One crank along the back of a sheet brake works eight toggle links at once and so locks the upper jaw. Datum, when locked: the pivot axis, y rearward, z up, x from the middle.

The part turns on a 10 mm rod in eight frame lugs, 20 mm wide and of 10 mm radius, 410 mm apart (outermost x = ±1,435). Links 20 mm wide hang at the same places from an 8 mm rod at z = -26, each pushing with up to 2.4 kN. Both rods are fed in from the end.

Two hoop handles stand on four stubs at x = ±307.5 and ±922.5, y = -23. The stubs' necks are 16 mm thick and 39 mm long, with M8 threads. The pull reaches 300 N, 328 mm from the axis.

Locked, the part stops against the frames at y = 8. Opened by 94 degrees, its top, at z = 8, lands on frame stops 10 to 20 mm from the axis, sometimes hard. Rain; 2,000 a year.

The hoops put in 300 x 0.328 = 98 N m at four places, and eight links take it out along nearly 2.9 m. The crank must therefore resist twisting, which calls for a closed tube. Extruded 6061 gives that, and both rods' bores, from one die.

The section is 49 x 42 mm with 3 mm walls. Its main hollow lies in front. Behind it, two lobes hold the rods 26 mm apart, in bores 0.3 mm larger, so that the rods can be fed through. At each frame a notch 21.5 mm wide cuts both lobes to let the lug and link in, but leaves the main hollow closed to carry the torque.

The upper lobe is closed all round between the notches, because the open stops pry the tube against its rod. The lower lobe has a 4.5 mm slit.

Each hoop stub enters through the top and stands on the bottom wall, so it is held over nearly the full height. A length of 3,040 mm leaves 74 mm of tube outside the last notches to support the rods.

CAD program (FreeCAD, mm):

```python
"""Locking tube. The crank of all eight toggles, notched at each frame for its lug and link."""

import FreeCAD as App
import Part
from FreeCAD import Vector
from math import cos, radians, sin, tan

M3, M5, M6, M8, M10, M16 = 3, 5, 6, 8, 10, 16
CLEARANCE = {M5: 5.5, M6: 6.6, M8: 9, M10: 10.5, M16: 16.5}
FRAME_COUNT, FRAME_PITCH = 8, 410
FRAME_X = [(i - (FRAME_COUNT - 1) / 2) * FRAME_PITCH for i in range(FRAME_COUNT)]
LUG_WIDTH, LUG_RADIUS = 20, 10  # the lug for the locking tube
CAP_CORNER = 3
HOOP_NECK_D = 16
CRANK = 26
LOCK_LENGTH, LOCK_FRONT, LOCK_WALL = 3040, -41, 3
LOCK_FACET, LOCK_CORNER = 10, 6
LOBE_RADIUS, LOCK_WAIST = 8, 2
LOCK_FLUTE_Y, LOCK_FLUTE_RADIUS, LOCK_FLUTE_DEPTH = -9, 2.5, 1.5  # along the top, between the body and the upper lobe
NOTCH_KNEE, NOTCH_SLOPE = (-LUG_RADIUS - 0.5, -20), 45
LOCK_REAR_HOLLOW = [(-LOBE_RADIUS, -22, 2), (-2, -16, 2), (-2, -10, 2), (NOTCH_KNEE[0], -2, 1)]  # between the lobes
LOCK_NOTCH_WIDTH = LUG_WIDTH + 1.5
PIVOT_ROD_D = 10
ROD_D = 8
ROD_PLAY = 0.3
ROD_SLIT = 4.5
ROD_SCREW_X = 1490
RODS = [(0, PIVOT_ROD_D), (-CRANK, ROD_D)]
HOOP_X, HOOP_Y, HOOP_SPAN = 615, -23, 615
SIDES = (-1, 1)
RIGHT = Vector(1, 0, 0)
DOWN = Vector(0, 0, -1)
UP = Vector(0, 0, 1)


def step(start, angle, along, aside=0):
    """The point that lies so far along a slanted line, and so far to its left."""
    c, s = cos(radians(angle)), sin(radians(angle))
    return start[0] + along * c - aside * s, start[1] + along * s + aside * c


def outline(*corners):
    """A polygon whose corners with a third number are rounded to that radius."""
    points = [Vector(0, corner[0], corner[1]) for corner in corners]
    starts, ends, arcs = [], [], []
    for i, (point, corner) in enumerate(zip(points, corners)):
        start, end, arc = point, point, None
        if len(corner) == 3:
            radius = corner[2]
            before = (points[i - 1] - point).normalize()
            after = (points[(i + 1) % len(points)] - point).normalize()
            half = before.getAngle(after) / 2
            start = point + before * (radius / tan(half))
            end = point + after * (radius / tan(half))
            middle = point + (before + after).normalize() * (radius / sin(half) - radius)
            arc = Part.Arc(start, middle, end).toShape()
        starts.append(start)
        ends.append(end)
        arcs.append(arc)
    edges = []
    for i, arc in enumerate(arcs):
        edges.append(Part.LineSegment(ends[i - 1], starts[i]).toShape())
        if arc:
            edges.append(arc)
    return Part.Face(Part.Wire(edges))


def bar(face, length):
    """A profile extruded along x, half the length to each side."""
    return face.translated(RIGHT * (-length / 2)).extrude(RIGHT * length)


def rod(y, z, radius):
    """A round bar as long as the tube."""
    return Part.makeCylinder(radius, LOCK_LENGTH, Vector(-LOCK_LENGTH / 2, y, z), RIGHT)


HOOP_NECK = CRANK + 2 * LOBE_RADIUS - LOCK_WALL
LOCK_BOTTOM = -CRANK - LOBE_RADIUS
NOTCH_TOE = step(NOTCH_KNEE, 180 + NOTCH_SLOPE, CRANK)
LOCK_NOTCH = [(NOTCH_KNEE[0], LUG_RADIUS), NOTCH_KNEE, NOTCH_TOE, (LUG_RADIUS, NOTCH_TOE[1]), (LUG_RADIUS, LUG_RADIUS)]


def lock_front(wall=0):
    """The tube's three front facets from the top down, so far inside its outline."""
    front, low, high = LOCK_FRONT + wall, LOCK_BOTTOM + wall, LOBE_RADIUS - wall
    facet, radius = LOCK_FACET - wall * (1 - tan(radians(45 / 2))), LOCK_CORNER - wall
    return [(front + facet, high, radius), (front, high - facet, radius), (front, low + facet, radius), (front + facet, low, radius)]


def lock_outside():
    """The locking tube's outline: a lobe for each rod, and a waist between them."""
    r = LOBE_RADIUS
    waist = [(r, r - 1 - CRANK, 2), (LOCK_WAIST, r + 2 - CRANK, 2), (LOCK_WAIST, -r - 2, 2), (r, 1 - r, 2)]
    return outline(*lock_front(), (r, LOCK_BOTTOM, r), *waist, (r, r, r))


def lock_inside():
    """The main hollow; it stays closed at the notches, and so carries the torque."""
    wall = LOCK_WALL
    low, high = LOCK_BOTTOM + wall, LOBE_RADIUS - wall
    rear, knee = NOTCH_KNEE[0] - wall, NOTCH_KNEE[1] + wall * tan(radians(NOTCH_SLOPE / 2))
    back = [(rear - (knee - low) / tan(radians(NOTCH_SLOPE)), low), (rear, knee), (rear, high)]
    return outline(*lock_front(wall), *[(*corner, CAP_CORNER) for corner in back])


def lock_profile():
    """The tube at full length, before it is notched and drilled."""
    web, floor = NOTCH_KNEE[0], LOCK_BOTTOM + LOCK_WALL
    toe = web - (NOTCH_KNEE[1] - floor) / tan(radians(NOTCH_SLOPE))
    rear_hollow = outline((toe, floor, 1), (-LOBE_RADIUS, floor, 1), *LOCK_REAR_HOLLOW, NOTCH_KNEE)
    hollows = [bar(lock_inside(), LOCK_LENGTH), bar(rear_hollow, LOCK_LENGTH)]
    hollows.append(rod(LOCK_FLUTE_Y, LOBE_RADIUS + LOCK_FLUTE_RADIUS - LOCK_FLUTE_DEPTH, LOCK_FLUTE_RADIUS))
    for z, d in RODS:
        hollows.append(rod(0, z, (d + ROD_PLAY) / 2))
    # only the lower lobe is slit; the upper one stays closed, as the frames' open stops pry on it
    slit_corner = Vector(-LOCK_LENGTH / 2, 0, -CRANK - ROD_SLIT / 2)
    hollows.append(Part.makeBox(LOCK_LENGTH, 2 * LOBE_RADIUS, ROD_SLIT, slit_corner))
    return bar(lock_outside(), LOCK_LENGTH).cut(hollows).removeSplitter()


HOOP_LEG_X = [side * HOOP_X + leg * HOOP_SPAN / 2 for side in SIDES for leg in SIDES]
ROD_SCREWS = [(Vector(ROD_SCREW_X, 0, 0), UP), (Vector(ROD_SCREW_X, 0, -CRANK), DOWN)]  # set screws keep the rods in

tube = lock_profile()

notch = bar(outline(*LOCK_NOTCH), LOCK_NOTCH_WIDTH)
tube = tube.cut([notch.translated(Vector(x, 0, 0)) for x in FRAME_X]).removeSplitter()

for x in HOOP_LEG_X:
    top = Vector(x, HOOP_Y, LOBE_RADIUS)
    tube = tube.cut(Part.makeCylinder(HOOP_NECK_D / 2, HOOP_NECK, top, DOWN))
    tube = tube.cut(Part.makeCylinder(CLEARANCE[M8] / 2, HOOP_NECK + LOCK_WALL, top, DOWN))

for point, way in ROD_SCREWS:
    tube = tube.cut(Part.makeCylinder(M3 / 2, LOBE_RADIUS + 1, point, way))

result = tube.removeSplitter()
Part.show(result)
```
